In a gate valve, a sprung pin drops behind a rod end at each end of travel and holds it without air. It also valves the air for the next stroke.

Distances run from the 18 mm bore's floor.

- Anodised bores: 5.96 mm for 6.5 mm forward; 17.96 mm for 5.5 mm back, the last 0.5 mm flared; then 29.96 mm to a cap at 13.5 mm.
- The rod end's steel face, ramped to push the pin back, lies 7.5 mm forward. Overlap it by 2 mm, against 300 N sideways.
- Air at 0.45 MPa enters at the step to the largest bore and may reach the floor only once the rod end is free.
- Spring: 11 mm outside, 18.5 mm free, 42 N at 12 mm, never under 8.5 mm.
- Seals: O-rings 4 x 1 and 27 x 1.5; lip seal 14 x 18, 1.9 mm tall.
- 120 °C; 600 a year.

Latch, air piston and valve share one axis, so the pin is turned in one piece. It is 440C, hardened and ground, because a steel ramp rubs its nose. A sharp rim on the nose would score the ramp and nick the small O-ring as it is fitted. The 16.6 mm spool's front rim and the 29.9 mm head's rear rim, if left sharp, would nick the lip seal and the large O-ring: all three are rounded by 0.3 mm.

The 5.92 mm nose has 0.04 mm of play and reaches 9.5 mm forward, 2 mm past the rod end's face. The rounded rim leaves 1.7 mm of that to bear, with its middle 1.85 mm outside the bore; the sums take 2 mm. 300 N x 2 mm outside the bore puts at most 77 MPa of bending on the 4.3 mm groove root.

The lip seal's groove starts 0.8 mm behind the floor, which puts the lip at 2.7 mm. The straight bore ends at 5 mm, so air passes after 2.3 mm of travel, when the nose is already clear. The 16.6 mm spool leaves 0.7 mm around it for that air.

The 29.9 mm head stands 0.5 mm off its step, so air reaches it: 452 mm² x 0.45 MPa = 203 N against the spring's 42 N, which rises to 55 N by the 2 mm at which the nose is clear. The 300 N adds friction: it bears on the nose, and through the lever of 2 mm to 15 mm as 340 N at the bore's mouth and 40 N at the head. 680 N x 0.15, greased, is 102 N, which leaves 46 N for the drag of the seals. An 8.5 mm deep pocket holds the whole spring at the cap.

The model, in CadQuery:

```python
"""Lock pin. z = 0 is the nose's tip and +z leads to the cap; with the pin forward, the 18 mm bore's floor is at z = 9.5.
The _X values count from the valve's middle, which puts that floor at 12.5."""

import cadquery as cq

LOCK_D, SPOOL_D, NOSE_D, LOCK_TIP_X, LOCK_FLOOR_X, LOCK_STEP_X = 30, 18, 6, 3, 12.5, 18
LOCK_L = 19.5
LOCK_HOLLOW = (11.5, 8.5)
HARD_COAT = 0.04  # anodising in the bores; it closes a bore by its thickness
RUN = 0.04
RIM_R = 0.3  # on the rims that the ramp rubs or a seal is slipped over
# diameter, top, end with the rounded rim
outside = [
    (NOSE_D - HARD_COAT - RUN, LOCK_FLOOR_X - LOCK_TIP_X, "<Z"),
    (SPOOL_D - 1.4, LOCK_STEP_X + 0.5 - LOCK_TIP_X, "<Z"),
    (LOCK_D - 0.1, LOCK_L, ">Z"),
]
# root diameter, z, width
grooves = [(4.3, 4.2, 1.3), (27.3, 16.5, 2), (14, 10.3, 2)]

part = cq.Workplane("XY")
bottom = 0
for d, top, rim in outside:
    part = part.union(cq.Workplane("XY", origin=(0, 0, bottom)).circle(d / 2).extrude(top - bottom).edges(rim).fillet(RIM_R))
    bottom = top

for root, z, width in grooves:
    part = part.cut(cq.Workplane("XY", origin=(0, 0, z)).circle(root).circle(root / 2).extrude(width))

result = part.faces(">Z").workplane(origin=(0, 0, LOCK_L)).hole(LOCK_HOLLOW[0], LOCK_HOLLOW[1])
```
